One shelf carries nearly all the payload of our net-throwing drone. In mm, x across and y aft of the aircraft's centre. It lies on two flanges from y = -240 to 90, with 122 between their bends. At x = ±56: M4 bolts at y = -228, -214, -88, -72; 3 mm dowels at -221, -100; M3 screws from below at 78. M4 for the keel: (±40, -202), (0, -172), (0, -90), (0, 10). M3: tether releases (±33; 24, -24, -50, -74), computer (±34; 33, 75), converter (±25; -154.5, -125.5), board pillars (±20; -52, 0). 2.9 mm tapping screws from below: hood (±44.5; -65.5, 81.5). An 8 mm antenna bush stands at (0, 100). Leads pass down near (±28, -97). A shot pushes one side's bolts and dowels aft with 2.4 kN. Keep it under 200 g. 50 a year.

With this many holes and no height to fill, a flat sheet is right: 2.5 mm 5052, cut by laser, its threads and dowel holes made in a jig. It is 122 mm wide and 330.5 mm long, with a 20 mm tongue at the rear for the antenna.

The thickness comes from the threads and the shot. Five turns of M3 hold the board's pillars and the rear screws without nuts. If the bolts' grip ever slips, two dowels share 2.4 kN, and 1,200 / (3 x 2.5) = 160 MPa is about as much as I want in this sheet.

A plain sheet would weigh some 270 g. Twelve windows between the screw rows take out over a third of the area and bring it to about 170 g. The strips under the bolts stay whole, and the pair of windows at (±28, -97) lets the leads through.

CAD program (CadQuery, mm):

```python
"""Cradle shelf."""

import cadquery as cq

CLEAR = {2.2: 2.5, 2.5: 2.9, 2.9: 3.2, 3: 3.4, 4: 4.5}  # clearance holes
CLOSE_M3 = 3.2
CRADLE_X, CRADLE_FRONT, CRADLE_REAR = 64, -240.5, 90
SHEET_T = 1.5
BEND_R = 1.5
FLANGE_SCREW_X, FLANGE_SCREWS_Y = 56, (-221, -100, 78)
SHELF_T = 2.5
WHIP_AT = (0, 100)
WHIP_D = 10
HOOD_SCREWS = [(x, y) for x in (-44.5, 44.5) for y in (-65.5, 81.5)]
LAUNCH_BOARD_Y = -26
LAUNCH_HOLES = [(x, y) for x in (-20, 20) for y in (-26, 26)]
COMPUTER = (76, 50, 22)
COMPUTER_Y = 54
CONVERTER = (58, 37, 13)
CONVERTER_Y = -140
BRACKET_BOLTS = (-228, -214, -88, -72)
KEEL_SCREWS = [(-40, -202), (40, -202), (0, -172), (0, -90), (0, 10)]
RELEASE_X = 33
RELEASE_Y = 24
FORK_SCREWS = (0, 48)
PULLER_Y = 86
PULLER_SCREWS = (-12, 12)
SIDES = (1, -1)


def rounded(width, length, r, x=0, y=0):
    return (
        cq.Workplane("XY")
        .box(width, length, SHELF_T, centered=(True, True, False))
        .edges("|Z")
        .fillet(r)
        .translate((x, y, 0))
    )


def feet(size, y):
    return [(i * (size[0] / 2 - 4), y + j * (size[1] / 2 - 4)) for i in SIDES for j in SIDES]


COMPUTER_HOLES = feet(COMPUTER, COMPUTER_Y)
CONVERTER_HOLES = feet(CONVERTER, CONVERTER_Y)
SPACER_HOLES = [(x, LAUNCH_BOARD_Y + y) for x, y in LAUNCH_HOLES]
FORK_HOLES = [(i * RELEASE_X, RELEASE_Y - y) for i in SIDES for y in FORK_SCREWS]
PULLER_HOLES = [(i * RELEASE_X, RELEASE_Y - PULLER_Y - y) for i in SIDES for y in PULLER_SCREWS]
BRACKET_HOLES, BRACKET_DOWELS, SHELF_SCREWS = [
    [(i * FLANGE_SCREW_X, y) for i in SIDES for y in row]
    for row in (BRACKET_BOLTS, FLANGE_SCREWS_Y[:2], FLANGE_SCREWS_Y[2:])
]
SHELF_WINDOWS = [(0, -214, 56, 38), (0, CONVERTER_Y, 36, 40), (-28, -97, 30, 30), (28, -97, 30, 30), (0, -26, 48, 36), (0, COMPUTER_Y - 1, 50, 56),
                 (-46, -8, 13, 88), (46, -8, 13, 88), (-30, -178, 36, 20), (30, -178, 36, 20), (-41, CONVERTER_Y, 14, 40), (41, CONVERTER_Y, 14, 40)]  # x, y, width, length

shelf = rounded(2 * (CRADLE_X - SHEET_T - BEND_R), CRADLE_REAR - CRADLE_FRONT, 3, 0, (CRADLE_REAR + CRADLE_FRONT) / 2)
shelf = shelf.union(rounded(2 * WHIP_D, 2 * (WHIP_AT[1] - CRADLE_REAR) + 2 * WHIP_D, 6, WHIP_AT[0], CRADLE_REAR))
for x, y, width, length in SHELF_WINDOWS:
    shelf = shelf.cut(rounded(width, length, 6, x, y))

shelf = (
    shelf.faces(">Z")
    .workplane(origin=(0, 0, SHELF_T))
    .pushPoints([WHIP_AT])
    .hole(8.2)
    .pushPoints(SHELF_SCREWS + SPACER_HOLES)
    .hole(3)
    .pushPoints(BRACKET_DOWELS)
    .hole(CLOSE_M3)
    .pushPoints(COMPUTER_HOLES + CONVERTER_HOLES + FORK_HOLES + PULLER_HOLES + HOOD_SCREWS)
    .hole(CLEAR[3])
    .pushPoints(KEEL_SCREWS + BRACKET_HOLES)
    .hole(CLEAR[4])
)

result = shelf
```
